Where the antechamber of a vacuum glove box passes through the 8 mm side wall, the wall has a 220.4 mm hole for a tube of 220 mm outside diameter. The tube overhangs with a door and its gear at the far end, so the wall's cut edge needs backing on its outer face, concentric with the hole. The wall's lower edge is 138 mm below the hole's axis. The place is outside the vacuum, in a room, and is wiped with water and ethanol; 200 boxes a year need one each.

The edge of the hole is where the wall has lost most material and where the tube's overhang bends it. A flat ring on the outer face, welded to the tube at its bore and to the wall at its outer edge, thickens just that edge, from 8 to 12 mm, without a heavier wall.

I cut it by laser from 4 mm stainless 304, the wall's own metal, so it welds without a change of filler. The bore is 220.4 mm like the hole, so the ring slides over the tube with 0.2 mm all round. The outside is 244 mm. That leaves a band 11.8 mm wide with room for a weld at its outer edge, and 16 mm of wall below it. The weld between bore and tube runs all round and can't be left out: held at its outer edge alone, the ring would lie loose on the hole's edge, and the two would be (8³ + 4³) / 8³ = 1.13 times as stiff as the bare wall, where 12 mm in one piece is 3.4 times. The outer weld stops 5 mm short of closing, at the bottom, to let out the air behind the ring. Neither weld is the vacuum seal: that is a third, all round between tube and wall inside the chamber, which also ties the hole's edge to the tube and so to the ring. A flat ring needs no machining.

The model, in build123d:

```python
"""Wall ring."""

from build123d import *

ON_BASE = (Align.CENTER, Align.CENTER, Align.MIN)
TUBE_D = 220
RING_D = 244
RING_T = 4


def stack(steps, z=0):
    """Adds round steps (diameter, length), one on the other."""
    for d, length in steps:
        with Locations((0, 0, z)):
            Cylinder(d / 2, length, align=ON_BASE)
        z += length


def bore(d, start, end, places=((0, 0),)):
    """Cuts holes along Z."""
    with Locations(*[(x, y, (start + end) / 2) for x, y, *_ in places]):
        Cylinder(d / 2, abs(end - start), mode=Mode.SUBTRACT)


with BuildPart() as ring:
    stack([(RING_D, RING_T)])
    bore(TUBE_D + 0.4, 0, RING_T)

result = ring.part
```
